The filler of a drone's spray tank needs a closure that a gloved hand opens many times a day. Heights count from the filler's lip, upward.

- The filler is 165 mm across outside. It carries three helical lugs, 3 mm proud, each 36° long. Their undersides climb from -6 to -2.4 mm (lead 36 mm a turn), with a stop at the low end.
- A foam ring, 149 to 159 mm across and 3 mm thick, seals on the lip. It should be squeezed to 2 mm and stay with the closure.
- A loose strainer hangs in the filler. Its rim, 144 mm across, lies on the lip inside the foam ring and stands 1.6 mm high.
- A breather with an M12 stud sits in the middle, clamped through a wall of about 3 mm. It holds the tank within 10 mbar.
- The closure must not work loose in flight.
- Sun, rain, crop chemicals; 1,000 pieces a year.

Three matching lugs inside a skirt close it in a tenth of a turn. The helix climbs only atan(36 / (π × 165)) = 4°, so it holds by friction above a coefficient of 0.07, which plastic on plastic exceeds. Pressure adds little: 1 kPa on a 159 mm circle is 20 N.

PP resists the chemicals and is injection-moulded. Plain PP turns brittle in the sun, so the grade must be UV-stabilised. Inward lugs would normally need a collapsing or unscrewing core. Instead, a window in the top above each lug lets the mould reach its bearing face directly. The windows lie outside the seal, so they don't leak, and their edges lean 4° where the mould's halves shut on each other.

The top is 3 mm thick, with its underside 2 mm above the lip, which sets the gasket's squeeze. A low ridge round the gasket centres it, but alone wouldn't hold it in the cap: at 158.9 mm across inside, it would pinch the foam ring by only 0.1 mm, less than the tolerance to which foam is cut, so the ring could drop out or stay stuck to the lip. A second ridge therefore stands inside the ring, 150.5 mm across outside, 1.6 mm thick and 1.5 mm high. The 5 mm wide foam is pressed into a groove of 4.2 mm, and the ridge clears the strainer's rim by 1.5 mm and the lip by 0.5 mm. The middle is dished by 4 mm for the breather. Twelve grips on the 26 mm high cap stand about 1 mm proud for gloves.

The part in CadQuery (millimetres):

```python
"""Tank cap. Origin on the filler's lip. The dish in the middle takes the breather."""

import math
import cadquery as cq

CLEAR = {3: 3.4, 4: 4.5, 5: 5.5, 6: 6.6, 12: 12.5}  # clearance holes by thread
SHUT_OFF = 4


def slope(angle):
    return math.tan(math.radians(angle))


NECK_D = 165
CAP_DISH = 4
CAP_STARTS, CAP_LEAD, CAP_TURN, CAP_LUG_SPAN = 3, 36, 36, 20  # a thread of three short starts, free after CAP_TURN degrees
CAP_LUG, CAP_LUG_Z, CAP_PLAY = 3, (-6, -8.8), 0.4  # how far the lugs stand out, and their top and foot where they end
CAP_H, CAP_WALL, CAP_SKIRT, CAP_GRIP, CAP_GRIPS = 26, 3, 2.4, 4, 12
CAP_SEAL, CAP_GASKET = 2, (149, 159, 3)
CAP_BORE = NECK_D / 2 + CAP_LUG + CAP_PLAY


def turned(body, angle):
    return body.rotate((0, 0, 0), (0, 0, 1), angle)


def sector(profile, start, span):
    return turned(cq.Workplane("XZ").polyline(profile).close().revolve(span, (0, 0, 0), (0, 1, 0)), start)


def thread_flank(height):
    """A band above (+) or below (-) the helical face on which the lugs of filler and cap bear."""
    lead_on, r = 5, NECK_D / 2
    z = CAP_LUG_Z[0] - CAP_LEAD * lead_on / 360
    path = cq.Wire.makeHelix(CAP_LEAD, CAP_LEAD * (CAP_TURN + 2 * lead_on) / 360, r, cq.Vector(0, 0, z))
    band = (
        cq.Workplane("XZ")
        .polyline([(r - 3, z), (CAP_BORE + 3, z), (CAP_BORE + 3, z + height), (r - 3, z + height)])
        .close()
        .sweep(path, isFrenet=True)
    )
    return turned(band, -lead_on)


def cap_window():
    """The mould forms the cap's lugs through these, outside the seal. The inner side and both ends lean, since the cavity shuts on the core there."""
    r, foot, top = NECK_D / 2 + CAP_PLAY, CAP_LUG_Z[1], CAP_SEAL + CAP_WALL + 1
    profile = [(r, foot), (CAP_BORE + 0.1, foot), (CAP_BORE + 0.3, top), (r - (top - foot) * slope(SHUT_OFF), top)]
    window = sector(profile, -2, CAP_LUG_SPAN + 4)
    for angle, inward in ((0, 1), (CAP_LUG_SPAN, -1)):
        kept = (
            cq.Workplane("XY", origin=(0, 0, foot))
            .transformed(rotate=(0, 0, angle))
            .transformed(rotate=(inward * (SHUT_OFF - 90), 0, 0))
            .rect(400, 400)
            .extrude(200)
        )
        window = window.intersect(kept)
    return window.cut(thread_flank(-10))


r, top, seal = CAP_BORE, CAP_SEAL + CAP_WALL, CAP_GASKET[1] / 2 - 0.05
inner = CAP_GASKET[0] / 2 + 0.75  # a ridge inside the gasket pinches it against the outer one, so that it stays in the cap
lug = [(r - CAP_LUG + 0.1, CAP_LUG_Z[1]), (r + 1, CAP_LUG_Z[1]), (r + 1, 0), (r - CAP_LUG, 0)]

cap = sector(
    [(CLEAR[12] / 2, top - CAP_DISH), (16, top - CAP_DISH), (22, top), (r + CAP_SKIRT, top), (r + CAP_SKIRT + 0.4, top - CAP_H), (r + 0.25, top - CAP_H), (r, CAP_SEAL),
     (seal + 1.8, CAP_SEAL), (seal + 1.6, 0.5), (seal, 0.5), (seal, CAP_SEAL),
     (inner, CAP_SEAL), (inner, 0.5), (inner - 1.6, 0.5), (inner - 1.8, CAP_SEAL), (23, CAP_SEAL), (17, CAP_SEAL - CAP_DISH), (CLEAR[12] / 2, CAP_SEAL - CAP_DISH)],
    0, 360,
)
cap = cap.faces(">Z").edges(cq.selectors.RadiusNthSelector(-1)).fillet(2)

grip = (
    cq.Workplane("XY", origin=(r + (CAP_GRIP + 0.5) / 2, 0, top - CAP_H))
    .placeSketch(cq.Sketch().rect(CAP_GRIP - 0.5, 18).vertices().fillet(1))
    .extrude(CAP_H - 4, taper=1)
)
for k in range(CAP_GRIPS):
    cap = cap.union(turned(grip, 360 * k / CAP_GRIPS))

cap_lug, window = sector(lug, 0, CAP_LUG_SPAN), cap_window()
for k in range(CAP_STARTS):
    cap = cap.union(turned(cap_lug, 360 * k / CAP_STARTS))
for k in range(CAP_STARTS):
    cap = cap.cut(turned(window, 360 * k / CAP_STARTS))

result = cap
```
